Inside a two-way camera, LEDs shine down through opal plates onto two slanted splitters, which send the glow out along the viewing axis. This part carries the opal plates and the LED board. Datum: x = 0 on the viewing axis, positive away from the lens; y along that axis; z = 0 on the seat.

- Seat: top of the prism mount, 13.6 mm wide from x = 3.7 to 8.5, with M2.5 threads at x = 4.5, y = ±3.6. The prisms end 0.4 mm below it.
- Splitter centres: y = ±13.7. Even glow is needed over x = −3.1 to 2.0 and 3.25 mm either side of each centre in y.
- Opal plates: 1 mm thick, corners 2.2 mm, at x = −5 to 8.2 and 7 to 18.8 mm either side of y = 0. No LED light may pass round them.
- LED board: 1 mm thick, on top, using the same threads. Its plugs must fit under a lid at z = 12.7.
- Room: lens barrel at x = −5.7, ring-light boards at y = ±19.3, housing at x = 14.
- Load: 5 g on a 2 g board, 0.1 N.
- 1,500 a year, 10 to 40 °C.

A few LEDs have to look like one even patch, so each group shines down its own well with bright walls that mix the light. I mill the hood from 6061 and anodise it bright. It is a flat block with pockets, and 1,500 a year would hardly repay a casting tool.

The block is 16.5 × 37.6 × 6.5 mm. That leaves 0.5 mm to each ring-light board and 0.7 mm to the barrel. Above the LED board, 12.7 − 6.5 − 1 = 5.2 mm remains for the plugs.

Each well is 7 × 8 mm, centred over its splitter, and covers the patch that must glow. It is 4.5 mm high above the opal plate. Corners of 1.6 mm radius let a 3 mm cutter through.

A step 2 mm deep under each well takes the opal plate against its roof. The plate laps the well by at least 1.1 mm all round, so no LED light slips past. The steps run out at two sides, which leaves the cutter only one inside corner each. Between them 13.8 mm of full height rests on the mount, with two 2.7 mm holes for the screws shared with the board.

The model, in build123d:

```python
"""Light hood."""

from build123d import *

CLEAR = {1.8: 2, 2: 2.2, 2.5: 2.7, 3: 3.2}
GLUE = 0.1
SPLITTER_Y = 13.7
OPAL_X = (-5, 8.2)
OPAL_Y = (7, 18.8)
OPAL_STEP = 2
OPAL_R = 2.2
HOOD_X = (OPAL_X[0], 11.5)
HOOD_W = 2 * OPAL_Y[1]
HOOD_T = 6.5
HOOD_R = 1
HOOD_HOLES = [(4.5, -3.6), (4.5, 3.6)]
WELL = (7, 8)
WELL_R = 1.6
CUT = Mode.SUBTRACT


def span(xs, width, r=0):
    """A rectangle from one x to the other, about y = 0."""
    with BuildSketch() as s, Locations((sum(xs) / 2, 0)):
        RectangleRounded(xs[1] - xs[0], width, r) if r else Rectangle(xs[1] - xs[0], width)
    return s.sketch


def plate(outline, thickness, holes=(), d=0):
    """A flat piece with holes of diameter d."""
    with BuildPart() as p:
        with BuildSketch():
            add(outline)
            if holes:
                with Locations(*holes):
                    Circle(d / 2, mode=CUT)
        extrude(amount=thickness)
    return p.part


def wells():
    """The light well over each splitter."""
    with BuildSketch() as s, GridLocations(0, 2 * SPLITTER_Y, 1, 2):
        RectangleRounded(*WELL, WELL_R)
    return s.sketch


def opal_steps():
    """A step under each well takes an opal plate; it is open toward the ring-light board and the lens barrel."""
    with BuildSketch() as s, Locations((OPAL_X[0], 0)), GridLocations(0, HOOD_W + 2 * OPAL_R, 1, 2):
        RectangleRounded(2 * (OPAL_X[1] - OPAL_X[0] + GLUE), 2 * (OPAL_Y[1] - OPAL_Y[0] + GLUE + OPAL_R), OPAL_R)
    return s.sketch


with BuildPart() as p:
    add(plate(span(HOOD_X, HOOD_W, HOOD_R), HOOD_T, HOOD_HOLES, CLEAR[2.5]))
    for outline, depth in ((wells(), HOOD_T), (opal_steps(), OPAL_STEP)):
        with BuildSketch():
            add(outline)
        extrude(amount=depth, mode=CUT)

result = p.part
```
